Pressed by a thumb and closed by a spring, this lever clamps thin work up to 0.8 mm thick on an anvil 7.5 mm above its shaft's axis and 14.5 mm to the left of it. It turns with a 5.97 mm shaft, which has a flat 2.5 mm from the axis, between bush faces 7.7 mm apart; when shut, a spring of 6.5 mm outside and 5.3 mm inside diameter pushes up 22 mm to the right, its top 9 mm above the axis, and when open the lever must stop on a flat floor 7 mm below the axis that ends 18.5 mm to the right. The jaw must open at least 2.5 mm for at most 20 mm of thumb travel and leave a 3 mm gap in its middle for a tool from above; the end must bear 100 N, nothing may stand more than 50 mm above the axis, and 50 a year are wanted.

Everything happens in one plane, so the lever is a flat piece of 6061-T6, 7.5 mm thick, with its outline milled from one side and then anodised. It has 0.1 mm to each bush face.

A stroke of 12° lifts the toe 2.8 mm, and the tip, 78.5 mm out, falls 16.4 mm. The toe has a 1 mm radius. Behind it the nose is relieved by 20°, more than the stroke, so only the toe touches the work. A 3.4 mm slot forks the nose.

The heel is cut to lie flat on the floor at full stroke, over about 7 mm. Where the spring pushes, the underside is square to it when shut, and an M2.5 thread there takes a screw whose head centres the coils. Another M2.5 thread, reached through a clearance hole from the top edge, leads down to the shaft's flat.

With 100 N at the tip, the section through the spring's screw hole, counted as 5 mm wide and 14.7 mm high, sees about 32 MPa.

The model, in CadQuery:

```python
"""Lever. Origin on the pivot, in the middle plane; drawn at half stroke, 6 degrees from shut."""

from math import asin, atan2, cos, hypot, radians, sin, tan
import cadquery as cq

CLEARANCE = {2: 2.2, 2.5: 2.7, 3: 3.4, 4: 4.5}
PITCH = {2: 0.4, 2.5: 0.45, 3: 0.5, 4: 0.7}
RUN_OUT = 3  # pitches of core hole below a blind thread
BASE_H = 20
POCKET_DEPTH = 5
PIVOT_X, PIVOT_Z = -2.5, 29.5
CHANNEL_Z = BASE_H - POCKET_DEPTH
FLOOR_H = 7.5
ANVIL_H = 22
STROKE = 12
LEVER_T = 7.5
HUB_R, HEEL_X, HEEL_L = 6, 17.5, 7.5  # the heel lands flat on the channel's floor
HEEL_DROP = PIVOT_Z - CHANNEL_Z - FLOOR_H
BACK_Z, BACK_ANGLE = 16.5, 12  # the straight top edge, over the pivot
TIP_X, TIP_R = 78.5, 2
BELLY_X, BELLY_Z = 34, 6.2
TOE_REACH, TOE_R, NOSE_RISE = 14.5, 1, CHANNEL_Z + ANVIL_H - PIVOT_Z  # the round toe from the pivot, when shut
NOSE_RELIEF, INSIDE_R = 20, 1.6  # steeper than the stroke, so that only the toe bears on work of any thickness
FORK_X, FORK_SLOT = -9, 3.4
LOCK_TOP = 9
TILT = radians(STROKE / 2)
PERCH_X = 27  # from here to the heel the belly is square to the spring when shut
PERCH_RISE = PERCH_X * sin(TILT) + BELLY_Z * cos(TILT)
GUIDE_THREAD = 9  # the head of an M2.5 screw centres the spring
SHAFT_D = 6
PUSH_X = 19.5


def tapped(d, depth, origin):
    """A blind metric thread, upwards from the origin."""
    return (
        cq.Workplane("XY", origin=origin)
        .circle(d / 2)
        .extrude(depth)
        .faces(">Z")
        .workplane()
        .circle((d - PITCH[d]) / 2)
        .extrude(RUN_OUT * PITCH[d])
    )


def lever_body():
    def shut(x, z):
        return x * cos(TILT) + z * sin(TILT), z * cos(TILT) - x * sin(TILT)

    def pressed(x, z):
        return x * cos(TILT) - z * sin(TILT), z * cos(TILT) + x * sin(TILT)

    slope, relief = radians(BACK_ANGLE), radians(NOSE_RELIEF)
    toe_x, toe_z = shut(-TOE_REACH, NOSE_RISE + TOE_R)
    throat = shut(-HUB_R, NOSE_RISE + TOE_R - TOE_R / cos(relief) + (TOE_REACH - HUB_R) * tan(relief))
    perch = (HEEL_X, BELLY_Z + (PERCH_X - HEEL_X) * tan(TILT))
    heel = (HEEL_X, HEEL_X * tan(TILT) - HEEL_DROP / cos(TILT))
    tip_z = BACK_Z + TIP_X * tan(slope) - TIP_R / cos(slope)
    belly_x, belly_z = TIP_X - BELLY_X, tip_z - BELLY_Z
    under = atan2(belly_z, belly_x) - asin(TIP_R / hypot(belly_x, belly_z))
    middle = (slope + under) / 2
    nose = radians(90 + NOSE_RELIEF - STROKE / 2)

    return (
        cq.Workplane("XZ")
        .moveTo(toe_x - TOE_R, BACK_Z + (toe_x - TOE_R) * tan(slope))
        .lineTo(TIP_X - TIP_R * sin(slope), tip_z + TIP_R * cos(slope))
        .threePointArc(
            (TIP_X + TIP_R * cos(middle), tip_z + TIP_R * sin(middle)),
            (TIP_X + TIP_R * sin(under), tip_z - TIP_R * cos(under)),
        )
        .lineTo(BELLY_X, BELLY_Z)
        .lineTo(PERCH_X, BELLY_Z)
        .lineTo(*perch)
        .lineTo(*heel)
        .lineTo(*pressed(HEEL_X - HEEL_L, -HEEL_DROP))
        .lineTo(*pressed(0, -HUB_R))
        .threePointArc((-HUB_R * cos(radians(45)), -HUB_R * sin(radians(45))), shut(-HUB_R, 0))
        .lineTo(*throat)
        .lineTo(toe_x - TOE_R * cos(nose), toe_z - TOE_R * sin(nose))
        .threePointArc(
            (toe_x - TOE_R * cos(nose / 2), toe_z - TOE_R * sin(nose / 2)),
            (toe_x - TOE_R, toe_z),
        )
        .close()
        .extrude(LEVER_T / 2, both=True)
        .edges(
            cq.selectors.NearestToPointSelector((perch[0], 0, perch[1]))
            + cq.selectors.NearestToPointSelector((throat[0], 0, throat[1]))
        )
        .fillet(INSIDE_R)
    )


shaft = cq.Workplane("XZ").circle(SHAFT_D / 2).extrude(LEVER_T, both=True)
fork = (
    cq.Workplane("XY", origin=(FORK_X - TOE_REACH, 0, NOSE_RISE))
    .slot2D(2 * TOE_REACH, FORK_SLOT)
    .extrude(BACK_Z)
)
lock = (
    cq.Workplane("XY")
    .circle(2.5 / 2)
    .extrude(LOCK_TOP)
    .faces(">Z")
    .workplane()
    .circle(CLEARANCE[2.5] / 2)
    .extrude(BACK_Z)
)
guide = tapped(2.5, GUIDE_THREAD, (PUSH_X - PIVOT_X, 0, PERCH_RISE)).rotate((0, 0, 0), (0, 1, 0), STROKE / 2)

result = lever_body().cut(shaft).cut(fork).cut(lock).cut(guide)
```
